- Fixes a tip-cleaner box, 50 wide and 140 long, to a flat shelf, so that the whole cleaner comes off from above.
- Datum: middle of the box's front edge, y running back.
- Box: M3 countersunk screws from below at x 0, y 4 and 136. The shelf lies directly underneath, so nothing may stick out there.
- Shelf: M3 threads at x 11, y -5.5 and 145.5, for button-head screws.
- A nozzle stand overhangs the front from x -24 to 4, out to y -18. A screwdriver must get past it.
- The dross drawer is pulled to the rear with up to 20 N, about 47 above the shelf.
- Hot solder splashes and flux.

The box must be fixed from below and the cleaner from above, so a plate longer than the box separates the two. It is 50 × 160 mm with 2 mm corners, and its 10 mm lips at front and rear carry the shelf screws.

Those screws sit 11 mm off centre. At the front that leaves about 4 mm between the screw's head and the overhanging stand, enough for a driver from straight above.

The thickness is 3 mm. A countersink for M3 goes 1.7 mm deep, so the box's screws finish flush with the underside and metal remains beneath the cone. Strength isn't the issue: a 20 N pull, 47 mm up, lifts the front screw with only 6 N over the 151 mm between screws.

The piece is laser-cut 6061, left flat, countersunk, tumbled and powder-coated black.

CAD program (FreeCAD, mm):

```python
"""Cleaner foot."""

import FreeCAD as App
import Part
from FreeCAD import Vector

CLEARANCE = {3: 3.4, 4: 4.5, 5: 5.5, 8: 9}
SUNK_HEAD = {3: 6.72, 4: 8.96}  # ISO 10642
CLEANER_SIZE = (50, 140, 75)
CLEANER_FOOT_T, CLEANER_FOOT_LIP, CLEANER_FOOT_SCREW = 3, 10, (11, 5.5)
CLEANER_END_T = 8


def cleared(spots, m, depth, head=None):
    """Clearance holes up from spots, countersunk for a "sunk" head."""
    tools = []
    for p in spots:
        tools.append(Part.makeCylinder(CLEARANCE[m] / 2, depth, p))
        if head == "sunk":
            sink = SUNK_HEAD[m]
            tools.append(Part.makeCone(sink / 2, 0, sink / 2, p))
    return tools


CLEANER_SCREW_Y = (CLEANER_END_T / 2, CLEANER_SIZE[1] - CLEANER_END_T / 2)
CLEANER_FOOT_SCREWS = [(CLEANER_FOOT_SCREW[0], y) for y in (-CLEANER_FOOT_SCREW[1], CLEANER_SIZE[1] + CLEANER_FOOT_SCREW[1])]

w, length, _ = CLEANER_SIZE
part = Part.makeBox(w, length + 2 * CLEANER_FOOT_LIP, CLEANER_FOOT_T, Vector(-w / 2, -CLEANER_FOOT_LIP, -CLEANER_FOOT_T))
corners = [e for e in part.Edges if abs(e.CenterOfMass.z + CLEANER_FOOT_T / 2) < 1e-6]
part = part.makeFillet(2, corners)

tools = cleared([Vector(x, y, -CLEANER_FOOT_T) for x, y in CLEANER_FOOT_SCREWS], 3, CLEANER_FOOT_T)
tools += cleared([Vector(0, y, -CLEANER_FOOT_T) for y in CLEANER_SCREW_Y], 3, CLEANER_FOOT_T, "sunk")
for tool in tools:
    part = part.cut(tool)

result = part.removeSplitter()
Part.show(result)
```
